A toy's leg crank is driven by the last gear of its train. Design that gear; 100,000 are needed a year. Distances along the shaft count from the end of the front crank hub.

1. It meshes with a 10-tooth pinion, module 0.5, 20 degrees, profile shift +0.5, at 16.5 mm centres. The pinion's free teeth lie from 4.6 to 9.3. Its gaps are 0.2 deeper and 0.13 wider than standard.
2. A wheel 25.8 across turns on the pinion's axis from 2.6 to 4.6 and must be cleared.
3. The shaft is a hexagon, 3.5 across flats, with one corner cut to a flat 1.5 from the axis. With this flat toward the pinion, a pinion gap lies on the line of centres.
4. The rear hub ends at 18.0. The two hubs are all that can hold the gear lengthwise.
5. A 2 mm setting pin must find the gear's angle, 8.5 from the axis, opposite the flat.
6. Stall torque is 175 mN m. The bearings have play, and the gear runs with little grease.

The centre distance fixes 56 teeth, with a profile shift of -0.5 to match the pinion. Acetal suits small teeth that run almost dry, and moulding forms teeth, keyed bore and sleeve in one shot.

The face is 3 mm wide. At stall the teeth carry 175 / 14 = 12.5 N, or about 24 MPa at the root. They are 0.15 mm longer than standard, so that they stay in contact when the bearings give way. One tooth is centred on the flat, which puts it in the pinion's gap.

A sleeve 17.8 mm long fills the space between the hubs with 0.2 to spare, so no clip is needed. In front it is 6.4 across and passes the neighbouring wheel by 0.4. Only 7.4 mm of the bore grips the hexagon; the rest is wider, which makes assembly easier. The web is thinned to 1.6 mm, and the setting pin's hole goes through it.

CAD program (CadQuery, mm):

```python
"""Crank gear. Its sleeve lies captive between the hubs of the two crank discs.
z = 0 is the front of its teeth, 5.9 behind the end of the front hub; z runs to the rear."""

from math import acos, cos, degrees, pi, radians, sin, tan
import cadquery as cq

DRAFT = 1.0
DEEP_DRAFT = 0.6  # on tall walls
PRESS = 0.04  # interference of seats that are also keyed, knurled, clamped or captive
SLIP = 0.1  # between the sleeve and each hub
LEAD_IN = 0.3
HALF_DEPTH = 12.5
WALL = 1.6
MODULE = 0.5
PRESSURE_ANGLE = 20
SHIFT = 0.5  # plus on pinions, minus on wheels
BACKLASH = 0.1
TIP_LIFT = 0.15  # the wheels' teeth are longer by the play through which the load parts each pair: the contact ratio stays at 1.2
CRANK_TEETH = 56
TIMING = (8.5, 2)  # radius and diameter of a hole in each crank gear, opposite its key, for the pin that sets its phase
CRANK_GEAR_W = 3
CRANK_GEAR_DEPTH = 9.4  # from the shell's front face, which lies HUB_L before the end of the front hub
SHAFT_HEX = 3.5
SHAFT_KEY = 1.5  # from the axis to the flat that replaces one corner, on the crank pin's side
HUB_D = 6.4
HUB_L = 3.5
SLEEVE_ENDS = [depth - CRANK_GEAR_DEPTH for depth in (HUB_L + SLIP, 2 * HALF_DEPTH - HUB_L - SLIP)]  # from the crank gear's face


def polar(length, angle):
    return length * cos(radians(angle)), length * sin(radians(angle))


def tapered(diameter, start, end, draft=DRAFT):
    """A round boss or cored hole from z = start to z = end, narrowing on the way."""
    way = 1 if end > start else -1
    length = abs(end - start)
    cone = cq.Solid.makeCone(
        diameter / 2, diameter / 2 - length * tan(radians(draft)), length, cq.Vector(0, 0, start), cq.Vector(0, 0, way)
    )
    return cq.Workplane(obj=cone)


def shaft_seat(mouth, end):
    """The crank shaft's hexagon, with its corner on +x flattened: gear and discs go on one way only."""
    inset = PRESS / 2
    length = mouth - end
    corner = cq.Workplane("XY", origin=(SHAFT_KEY - inset, 0, end)).box(
        SHAFT_HEX, 2 * SHAFT_HEX, length, centered=(False, True, False)
    )
    return (
        cq.Workplane("XY", origin=(0, 0, end))
        .polygon(6, (SHAFT_HEX - 2 * inset) / cos(radians(30)))
        .extrude(length)
        .cut(corner)
    )


def gear_outline(teeth):
    """Involute teeth, the first on +x."""
    shift, alpha, pitch = -SHIFT, radians(PRESSURE_ANGLE), MODULE * teeth / 2
    base, root = pitch * cos(alpha), pitch - MODULE * (1.25 - shift)
    tip = pitch + MODULE * shift + MODULE + TIP_LIFT

    def flank(radius, middle, side):
        roll = acos(min(base / radius, 1))
        half = (pi / 2 + 2 * shift * tan(alpha) - BACKLASH / 2 / MODULE) / teeth + tan(alpha) - alpha - tan(roll) + roll
        return polar(radius, middle + side * degrees(half))

    step, halfway = 360 / teeth, (base + tip) / 2
    outline = cq.Workplane("XY").moveTo(*flank(root, 0, -1))
    for middle in (k * step for k in range(teeth)):
        outline = (
            outline.lineTo(*flank(base, middle, -1))
            .threePointArc(flank(halfway, middle, -1), flank(tip, middle, -1))
            .threePointArc(polar(tip, middle), flank(tip, middle, 1))
            .threePointArc(flank(halfway, middle, 1), flank(base, middle, 1))
            .lineTo(*flank(root, middle, 1))
            .threePointArc(polar(root, middle + step / 2), flank(root, middle + step, -1))
        )
    return outline.close()


result = (
    gear_outline(CRANK_TEETH)
    .extrude(CRANK_GEAR_W)
    .cut(tapered(MODULE * (CRANK_TEETH - 10), CRANK_GEAR_W, WALL))
    .union(tapered(HUB_D, 0, SLEEVE_ENDS[0]))
    .union(tapered(HUB_D + 0.4, WALL, SLEEVE_ENDS[1], DEEP_DRAFT))
    .cut(shaft_seat(WALL, SLEEVE_ENDS[0]))
    .copyWorkplane(cq.Workplane("XY", origin=(0, 0, WALL)))
    .pushPoints([(-TIMING[0], 0)])
    .cskHole(TIMING[1], TIMING[1] + 2 * LEAD_IN, 90)
    .cut(tapered(SHAFT_HEX + 1, SLEEVE_ENDS[1], WALL, DEEP_DRAFT))
)
```
